We need the middle layer of a flat membrane keypad. Below it lies a circuit board, 181 × 99 with 1.5 mm corners; above it a clear face film. The layer joins the two, keeps 18 loose snap domes in place and frames the display.

Sizes are from the keypad's centre, x right and y up. The domes are four-legged steel, 8.8 across the flats, 10.4 across the corners and 0.35 high, with 0.25 travel. Columns are at x = 13.8, 26.2, 38.6, 51.0, 63.4 and 75.8:

- y = 1: columns 1, 2, 3, 5
- y = −11.4: columns 1, 2, 3, 4, 6
- y = −23.8: all six
- y = −36.2: columns 1, 2, 3

The display's glass, 76 × 25, is centred at (−37.5, −15.5). A USB opening with round ends, 11.5 × 7, is at (−22, 42). Users must see where to press. 120 a year.

The dome decides the thickness. At 0.35 mm the layer is level with the dome's top, so the face film lies flat and touches every key without pressing it.

It is polyester film with adhesive on both sides, laser-cut, since 120 a year don't pay for a punch. The film is blue: the steel domes stand out against it through the clear face, and the circuit is hidden, but for thin lines in the air channels.

Each dome sits in a 9 mm square with 2 mm corners. That leaves 0.1 mm a side at the flats and about 0.3 mm at each leg, enough for the dome to spread but not to wander off its contact. Between neighbouring keys 3.4 mm of film remains to hold the adhesive.

The squares need air vents. Without them circuit and face film seal each square, and a press squeezes its 20 mm³ or so of air by about a third, which stiffens the key and dulls its snap. So channels 1 mm wide run through the layer, from mid-side to mid-side of the squares, clear of the domes' legs: along the row at y = −23.8, from that row's first key to the display's cut-out, and from that row up and down each column to its other keys. The cut-out's 680 mm³ easily takes up the air of a press. There are no more channels than these: between all neighbours they would cut loose the film in the middle of every four keys.

The display gets a 78 × 25 mm cut-out with 1 mm corners. Outline and USB opening follow the circuit.

CAD program (CadQuery, mm):

```python
"""Keypad spacer. Blue film, adhesive on both sides; it is cut away at the display, and cages a dome at each of the 18 keys."""

import cadquery as cq

KEYPAD_W = 181
KEYPAD_H = 99
KEYPAD_R = 1.5
SPACER_T = 0.35
KEY_W, KEY_R, KEY_PITCH, FIRST_KEY = 9, 2, 12.4, (13.8, 1)
KEY_COLUMNS = ((0, 1, 2, 4), (0, 1, 2, 3, 5), (0, 1, 2, 3, 4, 5), (0, 1, 2))
KEYS = [(FIRST_KEY[0] + column * KEY_PITCH, FIRST_KEY[1] - row * KEY_PITCH) for row, columns in enumerate(KEY_COLUMNS) for column in columns]
DISPLAY_AT, VIEW_W, VIEW_H, VIEW_R = (-37.5, -15.5), 78, 25, 1
USB_AT, USB_W, USB_H = (-22, 42), 11.5, 7
VENT_W, VENT_Y = 1, FIRST_KEY[1] - 2 * KEY_PITCH  # the row at this height has a key in every column
VENT_ROW = [key for key in KEYS if key[1] == VENT_Y]
VENTS = [[(DISPLAY_AT[0], VENT_Y), VENT_ROW[-1]]] + [[key for key in KEYS if key[0] == x] for x, _ in VENT_ROW]


def rounded_plates(points, width, height, radius):
    return (
        cq.Workplane("XY")
        .pushPoints(points)
        .rect(width, height)
        .extrude(SPACER_T)
        .edges("|Z")
        .fillet(radius)
    )


def air_channel(points):
    """Runs straight through these points, along a row or a column."""
    xs, ys = zip(*points)
    return (
        cq.Workplane("XY")
        .center((min(xs) + max(xs)) / 2, (min(ys) + max(ys)) / 2)
        .rect(max(xs) - min(xs) + VENT_W, max(ys) - min(ys) + VENT_W)
        .extrude(SPACER_T)
    )


usb = cq.Workplane("XY").pushPoints([USB_AT]).slot2D(USB_W, USB_H).extrude(SPACER_T)

spacer = (
    rounded_plates([(0, 0)], KEYPAD_W, KEYPAD_H, KEYPAD_R)
    .cut(usb)
    .cut(rounded_plates([DISPLAY_AT], VIEW_W, VIEW_H, VIEW_R))
    .cut(rounded_plates(KEYS, KEY_W, KEY_W, KEY_R))
)

# A pressed key's air leaves for the display's cut-out; the channels form no loop, which would cut film loose
for points in VENTS:
    spacer = spacer.cut(air_channel(points))

result = spacer
```
